This is the face half of a toy robot's fixed head. It carries the visor and, with the back half, joins the head to the body. Heights are from the foot of the neck; the halves meet on a plane through the neck's middle.

- Body: two halves, which meet on the same plane as the head's and close round the neck. Together they form a wall 1.8 mm thick with a hole 16.3 wide and 18.3 deep. Its edge lies between heights 3.6 and 5.4 and must hold the head.
- A loose collar round the neck has its top at 21 and must be kept down. Its hole is 22.4 by 18.4.
- Back half: 2.8 mm holes on the centreline at 13 and 51, with sockets 5.3 across and 1 deep.
- Visor: 34 wide, from 29.8 to 44.5, fitted from inside.
- Ear caps: 3.6 mm pegs on the seam at 44.5, one each side.
- Five thin wires come up the neck.
- Top of head: 60 at most.
- It must survive toy drop tests. 100,000 a year.

The head must be held by the body's edge and still come apart, so the neck is grooved and the body's halves close into the groove. The head is screwed together first and the collar slipped on from below, as the neck's flanges are too wide for the body's closed hole. Flanges at each side of the 16 mm neck leave a groove 2.3 mm high. Another pair, at 21.2, sits just above the collar and traps it.

I mould it in ABS with 1.8 mm walls, drawn forwards. The visor's window is 0.1 mm larger than the visor all round, and the mould's core shuts on the cavity there, so no slide is needed. Two posts with 2.1 mm pilot holes take 2.6 mm screws from behind. Their tips stand 1 mm beyond the seam and enter the back half's sockets, which lines up the faces. Half of each 3.8 mm ear hole lies on the seam, where it draws freely. The neck is open at its foot, 11 mm wide, for the wires. A V under the visor marks the chin.

The model, in CadQuery:

```python
"""Head front. y is the height, with the neck's foot at y = 270; the seam is z = 0, and the face looks toward +z."""

import math
import cadquery as cq

WALL = 1.8
DRAFT, BOSS_DRAFT, SHUT_DRAFT = 1, 0.75, 3  # the last for edges beside which the mould's halves shut on each other
UNDER = 2  # a skin begins this far behind its parting plane
PILOT = 2.1
PILOT_DEEP = 20
POST = 5.2  # a post's tip enters the boss of the other half
PEG_HOLE = 3.8
HEAD = [(0, 293), (6.5, 293), (20.3, 301), (20, 314), (15.5, 321), (15.3, 326), (13.5, 329), (0, 329)]
FACE_SIDE = [(285, -5), (285, 30), (302, 31), (314, 27.5), (327.5, 22, 9), (329.5, 4), (330, -5)]  # (height, depth)
FACE_PLAN = [(0, 32), (13, 26), (22, 16.5), (22, -5), (0, -5)]
VISOR = [(0, 302.7), (7, 299.8), (15, 301.3), (17, 303.5), (14.5, 313), (11.5, 314.5), (0, 311.3)]
CHIN_NOTCH = [(0, 299), (-6, 292), (6, 292)]
EAR_Z, EAR_D, EAR_X = 314.5, 26.6, 21
NECK = [(0, 270), (10.5, 270), (10.5, 273.6), (8, 273.3), (8, 275.6), (11, 276), (11, 291.2), (13.5, 291.2), (13.5, 300), (0, 300)]
NECK_D, HEAD_SCREWS = 9, [(0, 321, 1), (0, 283, 1)]


def both(half):
    """An outline that is symmetric about x = 0, from its right half."""
    right = [p for p in half if p[0] or all(q[1] != p[1] for q in half if q is not p)]
    return [*right, *((-x, y) for x, y in reversed(right) if x)]


def oblong(x0, x1, y0, y1):
    return [(x0, y0), (x1, y0), (x1, y1), (x0, y1)]


def outline(corners, inset=0):
    """The corners of an outline, moved inward by inset."""
    points, count = [cq.Vector(c[0], c[1], 0) for c in corners], len(corners)
    turn = math.copysign(1, sum(points[k - 1].cross(points[k]).z for k in range(count)))
    ways = [(points[(k + 1) % count] - points[k]).normalized() for k in range(count)]
    moved = []
    for k, point in enumerate(points):
        a, b = ways[k - 1], ways[k]
        p = point + (b - a) * (inset * turn / a.cross(b).z)
        moved.append((p.x, p.y))
    return moved


def prism(corners, top, inset=0, base=-UNDER, draft=DRAFT, size_at=0):
    """A drafted extrusion. The outline has its size at the height size_at."""
    wires = []
    for z in (base, top - inset):
        lean = inset + (z - size_at) * math.tan(math.radians(draft))
        wires.append(cq.Wire.makePolygon([cq.Vector(x, y, z) for x, y in outline(corners, lean)], close=True))
    return cq.Workplane(obj=cq.Solid.makeLoft(wires, True))


def notch(corners, top):
    """An opening in a shell's rim. Its edges lean, and the mould's halves shut beside them."""
    return prism(corners, top, draft=SHUT_DRAFT, size_at=top * (1 - DRAFT / SHUT_DRAFT))


def post(x, y, level, pilot=PILOT):
    """A post with a pilot hole. Its tip lies level beyond the parting plane."""
    grown = (80 + level) * math.tan(math.radians(BOSS_DRAFT))
    return (
        cq.Workplane("XZ", origin=(x, y, -level))
        .polyline([
            (0, PILOT_DEEP), (pilot / 2 - 0.21, PILOT_DEEP), (pilot / 2, 0.3), (pilot / 2 + 0.25, 0),
            (POST / 2 - 0.2, 0), (POST / 2, 0.3), (POST / 2 + grown, 80 + level), (0, 80 + level),
        ])
        .close()
        .revolve(360, (0, 0), (0, 1))
    )


def face(inset):
    side = outline(FACE_SIDE, inset)
    brow = side[4]
    plan = cq.Workplane("XZ", origin=(0, 340, 0)).polyline(outline(both(FACE_PLAN), inset)).close().extrude(80)
    return (
        cq.Workplane("YZ", origin=(-50, 0, 0))
        .polyline(side)
        .close()
        .extrude(100)
        .edges(cq.selectors.NearestToPointSelector((0, brow[0], brow[1])))
        .fillet(FACE_SIDE[4][2] - inset)
        .intersect(plan)
    )


def head_skin(inset):
    skull = face(inset).intersect(prism(both(HEAD), 40, inset))
    disc = [(EAR_D / 2, EAR_X - 0.2), (EAR_D / 2 + 0.2, EAR_X - 3.4), (7, EAR_X - 3.9)] if not inset else [(7 - inset, EAR_X - inset)]
    half = [(0, EAR_X + 0.5 - inset), *disc]
    ears = (
        cq.Workplane(cq.Plane(origin=(0, EAR_Z, 0), xDir=(0, 0, -1), normal=(0, -1, 0)))
        .polyline([*half, *((r, -x) for r, x in reversed(half))])
        .close()
        .revolve(360, (0, 0), (0, 1))
    )
    neck = prism(oblong(-NECK[3][0], NECK[3][0], NECK[0][1], 300), NECK_D, inset)
    return skull.union(ears).union(neck)


def visor_window():
    return prism(both(VISOR), 40, -0.1, base=10, draft=BOSS_DRAFT, size_at=26)


def neck_flanges():
    return [prism([(side * x, y) for x, y in corners], NECK_D - 0.05) for side in (-1, 1)
            for corners in ([(7, 270.1), (10.5, 270.1), *NECK[2:4], (7, 273.3)], [(7, 275.6), *NECK[4:6], (11, 278), (7, 278)], [(7, 291.2), NECK[7], (13.5, 294), (7, 294)])]


chin = prism(CHIN_NOTCH, 40, base=20, draft=-3, size_at=30).cut(face(0.8))
peg_hole = cq.Workplane("YZ", origin=(-25, EAR_Z, 0)).circle(PEG_HOLE / 2).extrude(50)
behind = cq.Workplane("XY", origin=(0, 300, -30)).box(100, 100, 30, centered=(True, True, False))

# A half shell: its skin less the room inside, with screw posts and openings
head = head_skin(0)
for flange in neck_flanges():
    head = head.union(flange)
head = head.cut(behind)

room = head_skin(WALL)
posts = [post(*s) for s in HEAD_SCREWS]
for p in posts:
    room = room.cut(p)
head = head.cut(room)
for p in posts:
    head = head.union(p.intersect(behind))

result = (
    head
    .cut(peg_hole)
    .cut(notch(oblong(-5.5, 5.5, 267, 274), 6))
    .cut(visor_window())
    .cut(chin)
)
```
